At a 20 kg robot's elbow, this housing carries the forearm and four motors. The datum is the point on the forearm's axis directly above the elbow axis, which runs crosswise 140 mm below. On the elbow axis sit a reducer (128 mm body, sixteen M6 on 145 mm, seat 66 mm to the far side) and its motor (95 mm pilot, four M8 on 130 mm, face 2 mm to the near side). The forearm's reducer (115 mm body, twelve M5 on 132 mm) seats 160 mm ahead. A plate carrying three motors closes the rear, 72 mm ahead; their 51 mm pinions run in grease, centred 42.4 mm sideways and vertically from the forearm's axis. A cable box stands on top, 96 mm above the datum, on four M5 spaced 15 x 40 mm. The forearm's zero mark is screwed on beside the forearm reducer's seat, 76 mm to the near side. The elbow sees 1,029 N·m at peak and 2,060 N·m in a collision; the forearm tilts its seat with 500 N·m. Every kilogram loads the shoulder. Volume is 400 a year.

Weight at the elbow counts, so the housing is A356, sand cast with cores for its two grease rooms and then milled. Both reducers and all the motors take their positions from this one piece.

The gear room reaches 74 mm from the forearm's axis. The pinions reach 42.4 + 25.5 = 68 mm, so they clear the side walls by 6 mm. Toward the front the room is tighter: its sloping roof passes 3.9 mm from the pinion whose teeth end 107 mm ahead, and its front wall stands 3.5 mm from the one whose teeth end 123.5 mm ahead.

One of the motor plate's eight M5 holes, 34 mm to the far side and 40 mm below the forearm's axis, lies where the wall to the gear room is 14 mm thick. It is drilled 14.7 mm deep and the drill's point reaches 16 mm, so in the plain wall it would open into the room and grease would creep out along the thread. A cast boss inside the room makes the metal 20 mm thick there, which leaves 4 mm beyond the point. The boss stands 7 mm clear of the 75 mm gears on the forearm's axis.

The elbow reducer's screws are the critical joint in aluminium. Sixteen M6 engage 15 mm of thread and are tightened to 15 N·m, about 12.5 kN each. Friction holds 16 x 12.5 kN x 0.1 x 72.5 mm = 1,450 N·m, enough for the peak but not for a collision. Two 8 mm dowels on a 148 mm circle take that: 2,060 / 0.148 = 13.9 kN each, or 277 MPa in shear. Each sits 12 mm deep in the aluminium and presses on it with 13,900 / (8 x 12) = 145 MPa. A356 yields at about 165 MPa in temper T6 but well below 145 MPa as cast, so the casting must be heat treated to T6.

Their holes are reamed through the fitted reducer, so both dowels share the load. The drawback is that a replacement reducer has to be reamed in again.

The model, in build123d:

```python
"""Elbow housing."""

import math
from collections import namedtuple
from functools import cache
from build123d import *

ELBOW_OFFSET = 140  # axis 3 to the forearm's line
LEAN = 33
RISE = 30
PITCH = {3: 0.5, 4: 0.7, 5: 0.8, 6: 1, 8: 1.25, 10: 1.5, 12: 1.75, 16: 2}
TAP_DRILL = {3: 2.5, 4: 3.3, 5: 4.2, 6: 5, 8: 6.8, 10: 8.5, 12: 10.2}
CLEARANCE = {3: 3.4, 4: 4.5, 5: 5.5, 6: 6.6, 8: 9, 10: 11, 12: 13.5, 16: 17.5}
COUNTERBORE = {3: 6.5, 4: 8, 5: 10, 6: 11, 8: 15}
DRAFT, STOCK = 1.5, 3  # of sand castings
PRESS = 0.02
LEAD_IN = 0.5
ZERO_PIN = 8  # the setting pin that finds an axis' zero, through a reamed hole into a hole or slot of the next link
PORT_SCREW = 10
PORT_PITCH = 1
Holes = namedtuple("Holes", "face points kind size depth sunk fine", defaults=[0, 0])  # kind: tap, through tap, clear, drill, ream; fine: the pitch of a fine thread
Bore = namedtuple("Bore", "face steps")  # steps: (diameter, depth), narrowing
Flat = namedtuple("Flat", "face shape height")  # clears a circle or an outline down to the face
Undercut = namedtuple("Undercut", "face inner outer height")  # clears the back of a flange


def up(z, x=0, y=0):
    return Plane((x, y, z), (1, 0, 0), (0, 0, 1))


def near(y, x=0, z=0):
    return Plane((x, y, z), (1, 0, 0), (0, -1, 0))


def far(y, x=0, z=0):
    return Plane((x, y, z), (1, 0, 0), (0, 1, 0))


def fore(x, y=0, z=0):
    return Plane((x, y, z), (0, 1, 0), (1, 0, 0))


def aft(x, y=0, z=0):
    return Plane((x, y, z), (0, 1, 0), (-1, 0, 0))


def polar(radius, angle):
    return radius * math.cos(math.radians(angle)), radius * math.sin(math.radians(angle))


def ring(circle, count, start=None):
    """Evenly spaced points on a bolt circle; without a start they straddle the x axis."""
    return [polar(circle / 2, (180 / count if start is None else start) + 360 * k / count) for k in range(count)]


def oblong(x0, y0, x1, y1, radius=0):
    return [(x0, y0, radius), (x1, y0, radius), (x1, y1, radius), (x0, y1, radius)]


def thread_depth(size, engaged):
    return engaged + 2 * PITCH[size]


Motor = namedtuple("Motor", "name frame corner length flange pilot circle screw shaft reach key tapped plugs seal")  # the shaft's oil seal: outside, width
ELBOW_MOTOR = Motor("Elbow motor", 110, 30, 178, 12, 95, 130, 8, 19, 40, 6, 6, 17, (35, 5))
Cycloid = namedtuple("Cycloid", "carrier length case low flange head seat circle count screw out_circle out_count out_screw out_thread ratio")
REDUCER_3 = Cycloid(112, 62, 128, 8, 160, 18, 38, 145, 16, 6, 88, 12, 8, 17, 126)
Wave = namedtuple("Wave", "body depth flange thick circle count screw out out_d out_circle out_count out_screw ratio")
REDUCER_4 = Wave(115, 32.5, 147, 11, 132, 12, 5, 25, 97, 72, 12, 5, 50)
CARRIER_3_Y = 104
ZERO_3_R = 118
AXIS_3 = -ELBOW_OFFSET
CASE_HALF, CASE_REAR, CASE_FRONT, CASE_ROOM = 89, 72, 140, 74  # the gear case
CASE_MOUTH = [(-CASE_ROOM, -CASE_ROOM, 24), (CASE_ROOM, -CASE_ROOM, 24), (CASE_ROOM, 12, 12), (36, 22, 12), (16, 42, 12), (-12, 42, 10), (-12, CASE_ROOM, 20), (-CASE_ROOM, CASE_ROOM, 24)]
DRUM_R, DRUM_TOP, MOTOR_3_Y = 101, -54, -2
CASE_3_Y = CARRIER_3_Y - REDUCER_3.seat
REDUCER_4_X = 160
PLATE_POINTS = [(-82, -82), (0, -82), (82, -82), (82, 0), (82, 42), (34, 40), (-82, 82), (-82, 0)]
PLATE_PINS = [(-82, 42), (42, -82)]
BOX_Z, BOX_POINTS = 96, [(x, y) for x in (78, 93) for y in (-20, 20)]
RIB = [(82, -196), (97, -186), (156, -80), (156, -60), (138, -60), (133, -88), (86, -172)]
MARK_4_Y, MARK_4_POINTS, MARK_4_DOWELS = -76, [(151, -7), (151, 7)], [(146.5, 0), (156, 0)]
ZERO_3_ANGLE, DRUM_LUG_Y = LEAN - RISE - 90, (44, 90)  # the lug on the drum that guides the setting pin of axis 3
ELBOW_REAR = Flat(aft(CASE_REAR), [(-120, -120), (120, -120), (120, 52), (-2.3, 52, 8), (-2.3, 110), (-120, 110)], 8)
PLATE_TAPS = Holes(ELBOW_REAR.face, PLATE_POINTS, "tap", 5, thread_depth(5, 11.5))
PLATE_PIN_HOLES = Holes(ELBOW_REAR.face, PLATE_PINS, "ream", 5 - PRESS, 10)
ELBOW_FRONT = Flat(fore(REDUCER_4_X), 200, 10)
REDUCER_4_BORE = Bore(ELBOW_FRONT.face, [(REDUCER_4.body, 36)])
REDUCER_4_TAPS = Holes(ELBOW_FRONT.face, ring(REDUCER_4.circle, REDUCER_4.count), "tap", REDUCER_4.screw, thread_depth(5, 14))
MOTOR_3_FACE = Flat(near(MOTOR_3_Y, 0, AXIS_3), oblong(-72, -72, 66, 72, 10), 5)
MOTOR_3_BORE = Bore(MOTOR_3_FACE.face, [(ELBOW_MOTOR.pilot, 17)])
MOTOR_3_TAPS = Holes(MOTOR_3_FACE.face, ring(ELBOW_MOTOR.circle, 4), "tap", ELBOW_MOTOR.screw, thread_depth(8, 18))
NIPPLE_3_SPOT = Flat(near(2, 0, AXIS_3 - 69), 16, 6)
NIPPLE_3_TAP = Holes(NIPPLE_3_SPOT.face, [(0, 0)], "through tap", 6, 14)
CASE_3_FACE = Flat(far(CASE_3_Y, 0, AXIS_3), REDUCER_3.flange + 6, 8)
CASE_3_BORE = Bore(CASE_3_FACE.face, [(REDUCER_3.case, 26)])
CASE_3_TAPS = Holes(CASE_3_FACE.face, ring(REDUCER_3.circle, REDUCER_3.count), "tap", REDUCER_3.screw, thread_depth(6, 15))
CASE_3_PINS = Holes(CASE_3_FACE.face, ring(148, 2, 0), "ream", 8 - PRESS, 12.5)
FILLER_BOSS, FILLER_Y = 26, -CASE_HALF - 1.5
FILLER_TAPS = Holes(near(FILLER_Y), [(96, 46), (96, -62)], "through tap", PORT_SCREW, 19.5, fine=PORT_PITCH)
FILLER_SPOTS = [Flat(near(FILLER_Y, x, z), FILLER_BOSS + 3, 4) for x, z in FILLER_TAPS.points]
MARK_4_FACE = Flat(near(MARK_4_Y), oblong(CASE_FRONT + 1.5, -30, 185, 30, 7), 8)
MARK_4_TAPS = Holes(MARK_4_FACE.face, MARK_4_POINTS, "tap", 4, thread_depth(4, 9.5))
MARK_4_PINS = Holes(MARK_4_FACE.face, MARK_4_DOWELS, "ream", 3 - PRESS, 5.5)
ZERO_3_HOLE = Holes(far(DRUM_LUG_Y[1], 0, AXIS_3), [polar(ZERO_3_R, -ZERO_3_ANGLE)], "ream", ZERO_PIN, DRUM_LUG_Y[1] - DRUM_LUG_Y[0] + 3)
BUFFER_3_TAP = Holes(far(56), [(131, 148)], "tap", 8, thread_depth(8, 16))
ELBOW_EARTH_FACE = Flat(near(-2, 84, -112), oblong(-11, -27, 11, 11, 7.5), 4)
ELBOW_EARTH_TAP = Holes(ELBOW_EARTH_FACE.face, [(0, 0)], "tap", 6, 14)
BOX_FACE = Flat(up(BOX_Z), oblong(30, -70, 150, 70), 8)
BOX_TAPS = Holes(BOX_FACE.face, BOX_POINTS, "tap", 5, thread_depth(5, 11.5))
BOX_EARTH_TAP = Holes(BOX_FACE.face, [(85.5, -33)], "tap", 6, 14)


def outline(points, plane=Plane.XY):
    """A polygon; a point's third number rounds that corner."""
    turn = sum(a[0] * b[1] - b[0] * a[1] for a, b in zip(points, [*points[1:], points[0]]))
    with BuildSketch() as sketch:
        Polygon(*[p[:2] for p in (points if turn > 0 else points[::-1])], align=None)
        for x, y, *radius in points:
            if any(radius):
                fillet(sketch.vertices().sort_by_distance((x, y, 0))[0], radius[0])
    return plane * sketch.sketch.face()


def disc(diameter, plane=Plane.XY):
    return Face(Wire.make_circle(diameter / 2, plane))


def spin(points, plane=Plane.XY, mode=Mode.ADD):
    """Revolves a half section (radius, height) about the plane's z axis."""
    section = outline(points, Plane(plane.origin, plane.x_dir, -plane.y_dir))
    revolve(section, Axis(plane.origin, plane.z_dir), mode=mode)


def draw(face, ahead, behind=0, draft=DRAFT, mode=Mode.ADD):
    """Extrudes an outline with draft, to both sides of its plane."""
    extrude(face, ahead, taper=draft, mode=mode)
    if behind:
        extrude(-face, behind, taper=draft, mode=mode)


def drilled_depth(holes):
    """How far a hole's full diameter goes: a blind one is drilled on under its tap or reamer."""
    return holes.depth + {"tap": 2 * PITCH.get(holes.size, 0), "ream": 1}.get(holes.kind, 0)


def drill_size(holes):
    if holes.kind == "ream":
        return round(holes.size) - 0.2
    if holes.fine:
        return holes.size - holes.fine
    return {"tap": TAP_DRILL, "through tap": TAP_DRILL, "clear": CLEARANCE}.get(holes.kind, {}).get(holes.size, holes.size)


def cutters(feature):
    """The room that a machined feature takes."""
    with BuildPart() as room:
        if isinstance(feature, Flat):
            extrude(outline(feature.shape) if isinstance(feature.shape, list) else disc(feature.shape), feature.height)
        elif isinstance(feature, Undercut):
            spin(oblong(feature.inner / 2, 0, feature.outer / 2, feature.height))
        elif isinstance(feature, Bore):
            mouth, top = feature.steps[0][0] / 2, -LEAD_IN
            points = [(0, 0), (mouth + LEAD_IN, 0)]
            for diameter, depth in feature.steps:
                points += [(diameter / 2, top), (diameter / 2, -depth)]
                top = -depth
            spin([*points, (0, top)])
        else:
            r, bottom = drill_size(feature) / 2, drilled_depth(feature)
            wide = r if feature.kind in ("clear", "drill") else feature.size / 2
            sunk = [(COUNTERBORE[feature.size] / 2, 0), (COUNTERBORE[feature.size] / 2, -feature.sunk)] if feature.sunk else []
            if feature.kind in ("tap", "ream"):
                end = [(wide, -feature.depth), (r, -feature.depth), (r, -bottom), (0, -bottom - 0.6 * r)]
            else:
                end = [(wide, -bottom), (0, -bottom - 0.6 * r * (feature.kind == "drill"))]
            spin([(0, 0), *sunk, (wide, -feature.sunk), *end])
    return [feature.face.location * Pos(*point) * room.part.solid() for point in (feature.points if isinstance(feature, Holes) else [(0, 0)])]


def machine(*features):
    """Cuts the features of one set-up."""
    if features:
        add([room for feature in features for room in cutters(feature)], mode=Mode.SUBTRACT)


def drum_lug(more, y):
    """The outline of the setting pin's lug, grown by more."""
    reach = ZERO_3_R + 9 + more
    return Pos(0, 0, AXIS_3) * Rot(0, -ZERO_3_ANGLE, 0) * outline([(DRUM_R - 9, -13 - more), (reach, -9 - more, 6), (reach, 9 + more, 6), (DRUM_R - 9, 13 + more)], far(y))


@cache
def elbow_casting():
    rear, edge = CASE_REAR - STOCK - 2, CASE_HALF + 2.5
    with BuildPart() as casting:
        draw(outline([(rear, -edge), (CASE_FRONT + 2, -edge, 10), (CASE_FRONT + 2, 60, 14), (90, edge + 1, 14), (rear, edge + 1)], near(0)), CASE_HALF, CASE_HALF)
        fillet([e for face in casting.faces().filter_by(Axis.Y) for e in face.edges() if e.center().X > rear + 5], 5)
        spin([(0, 110), (83, 110), (80, 136, 20), (REDUCER_4.flange / 2, 150, 20), (REDUCER_4.flange / 2, REDUCER_4_X + 2), (0, REDUCER_4_X + 7)], fore(0))
        with BuildSketch(near(0, 0, AXIS_3)) as drum:  # round reducer 3, flat under the wrist motors
            Circle(DRUM_R)
            with Locations((0, DRUM_TOP - AXIS_3)):
                Rectangle(3 * DRUM_R, DRUM_R, align=(Align.CENTER, Align.MIN), mode=Mode.SUBTRACT)
        draw(-drum.sketch.face(), CASE_3_Y - 3)
        spin([(0, 50), (REDUCER_3.flange / 2 + 2, 50), (REDUCER_3.flange / 2 + 1, CASE_3_Y + STOCK), (0, CASE_3_Y + STOCK)], far(0, 0, AXIS_3))
        draw(outline(oblong(-56, -56, 56, 56, 8), near(0, 0, AXIS_3)), STOCK - MOTOR_3_Y, draft=5)
        draw(outline(RIB, near(0)), 30, 60)
        draw(-outline([(60, -170), (92, -174), (138, -84), (60, -84)], near(0)), 12)
        draw(-outline([(92, -168), (116, -126), (92, -120)], near(0)), 58)
        draw(-outline([(108, -158), (142, -162, 4), (146, -142, 4), (122, -128)], near(0)), 56)  # lug for a buffer that a user may add to axis 3
        draw(outline(oblong(rear + 1, 70, 110, BOX_Z + STOCK), near(0)), 42, 32)
        draw(outline(oblong(130, -17, REDUCER_4_X + 1, 17, 3), near(-50)), STOCK - MARK_4_Y - 50)
        draw(drum_lug(0, DRUM_LUG_Y[0]), DRUM_LUG_Y[1] - DRUM_LUG_Y[0])
        draw(outline(oblong(-8, -24, 8, 8, 7), ELBOW_EARTH_FACE.face.offset(-2)), 2 + STOCK, draft=5)
        for spot in FILLER_SPOTS:
            draw(disc(FILLER_BOSS + 1, spot.face.offset(-4)), 6, draft=8)
        # the gear room and the grease room of axis 3
        extrude(outline(CASE_MOUTH, aft(90)), 40, mode=Mode.SUBTRACT)
        with BuildPart(mode=Mode.SUBTRACT):
            extrude(outline([(86, -CASE_ROOM - 3), (127, -CASE_ROOM - 3, 6), (127, 56, 8), (104, CASE_ROOM + 1, 8), (86, CASE_ROOM + 1)], near(0)), CASE_ROOM + 1, both=True)
        spin([(0, 120), (54.5, 120), (54.5, 180), (0, 180)], fore(0), Mode.SUBTRACT)
        spin([(0, -10), (44.5, -10), (44.5, 30), (61, 30), (61, 80), (0, 80)], far(0, 0, AXIS_3), Mode.SUBTRACT)
        spin([(0, 13), (84, 13, 5), (84, 41, 6), (0, 41)], far(0, 0, AXIS_3 - 7), Mode.SUBTRACT)
        for x, z in MOTOR_3_TAPS.points:  # bosses that keep motor 3's threads out of the grease
            spin([(0, 8), (10, 8), (9, 27, 2), (0, 27)], far(0, x, AXIS_3 + z))
        y, down_z = PLATE_POINTS[5]  # the plate's one thread that points into the gear room: a boss keeps it out of the grease
        spin([(0, 84), (8, 84), (7, 92, 2), (0, 92)], fore(0, y, -down_z))
    return casting.part


with BuildPart() as elbow:
    add(elbow_casting())
    machine(ELBOW_FRONT, REDUCER_4_BORE, REDUCER_4_TAPS, ELBOW_REAR, PLATE_TAPS, PLATE_PIN_HOLES)
    machine(MOTOR_3_FACE, MOTOR_3_BORE, MOTOR_3_TAPS, NIPPLE_3_SPOT, NIPPLE_3_TAP, *FILLER_SPOTS, FILLER_TAPS, MARK_4_FACE, MARK_4_TAPS, MARK_4_PINS)
    machine(ELBOW_EARTH_FACE, ELBOW_EARTH_TAP, CASE_3_FACE, CASE_3_BORE, CASE_3_TAPS, CASE_3_PINS, ZERO_3_HOLE, BUFFER_3_TAP, BOX_FACE, BOX_TAPS, BOX_EARTH_TAP)

result = elbow.part
```
